- A horizontal rib that stiffens the plate carrying a crawler's travel unit, and ties it to the frame's rear leg. Two work together, 64 mm apart in height.
- Datum: the corner where the leg's rear face meets the carrying plate's inner face.
- The carrying plate runs rearward from the datum and is 19 mm thick.
- The leg is a pair of upright plates across the robot, each 12.7 mm thick, at 0 to 12.7 and 63.5 to 76.2 mm ahead of the datum. They reach 287 mm inboard of it and may be cut.
- The travel unit's axis lies 362 mm behind the datum. Bolt heads and washers fill a radius of 120 mm round it.
- Load on the pair: 14 kN of track pull, fore and aft, 76 mm outboard of the datum; 3,000 N m about the unit's axis.
- Needed: 160 a year. Wet, muddy place.

A rib that only butts against the leg would load one 12.7 mm plate across its face. I let it pass through both: a tongue 100 mm wide goes through slots in the pair and stands out 10 mm at the front, so that it can be welded at each plate. The two leg plates then take the moment as a couple, 63.5 mm apart.

Behind the leg, the rib lies along the carrying plate for 237 mm. It ends 125 mm from the travel unit's axis, which leaves 5 mm to the bolts. The pull's moment, 14 kN x 76 mm = 1.06 kN m, is the same all along the plate. The rib is deepest at the leg, where it hands this moment over, and tapers to 22 mm at its end; there the carrying plate is 244 mm high and bears the moment alone at about 72 MPa. A 60 mm radius leads the inner edge from the tongue into the taper.

With its partner it makes a channel of the carrying plate. It is laser-cut from 12.7 mm S355, the same plate as the leg.

CAD program (FreeCAD, mm):

```python
"""Drive gusset."""

import math
import FreeCAD as App
import Part
from FreeCAD import Vector

T13 = 12.7
T19 = 19.05
GAUGE = 765  # from the middle to each track
BEAM = 114.3
TUBE = 76.2
PORTAL_XS = (-640, -50, 560)
BEAM_INNER = GAUGE - BEAM / 2
TONGUE_END = 10  # the tongue passes through both plates of the leg, and stands out so far for the weld
GUSSET_TONGUE = (545, 645)
GUSSET_END = 835


def outline(points):
    """Sketches a polygon; a third number rounds that corner."""
    arcs, ends = [], []
    for before, (x, y, *radius), after in zip(points[-1:] + points[:-1], points, points[1:] + points[:1]):
        p = Vector(x, y, 0)
        a = (Vector(*before[:2], 0) - p).normalize()
        b = (Vector(*after[:2], 0) - p).normalize()
        half = a.getAngle(b) / 2
        leg = radius[0] / math.tan(half) if radius else 0
        start, end = p + a * leg, p + b * leg
        ends.append((start, end))
        if radius:
            middle = p + (a + b).normalize() * (radius[0] * (1 / math.sin(half) - 1))
            arcs.append([Part.Arc(start, middle, end).toShape()])
        else:
            arcs.append([])
    edges = []
    for arc, a, b in zip(arcs, ends, ends[1:] + ends[:1]):
        edges += arc
        if (a[1] - b[0]).Length > 1e-6:
            edges.append(Part.LineSegment(a[1], b[0]).toShape())
    return Part.Face(Part.Wire(edges))


def make_drive_gusset():
    """Two of them make a channel of the drive plate, and tie it into the rear leg.
    x runs rearward and y outboard from the robot's middle, so that the brief's datum lies at x = 598.1, y = 688.8; z = 0 is the middle of the rib's thickness."""
    leg, plate, (inner, outer) = PORTAL_XS[2] + TUBE / 2, BEAM_INNER - T19, GUSSET_TONGUE
    profile = outline([
        (leg - TUBE - TONGUE_END, inner, 3),
        (leg + 40, inner, 60),
        (GUSSET_END, plate - 22, 10),
        (GUSSET_END, plate),
        (leg, plate),
        (leg, outer),
        (leg - TUBE - TONGUE_END, outer, 3),
    ])
    profile.translate(Vector(0, 0, -T13 / 2))
    return profile.extrude(Vector(0, 0, T13))


result = make_drive_gusset()
Part.show(result)
```
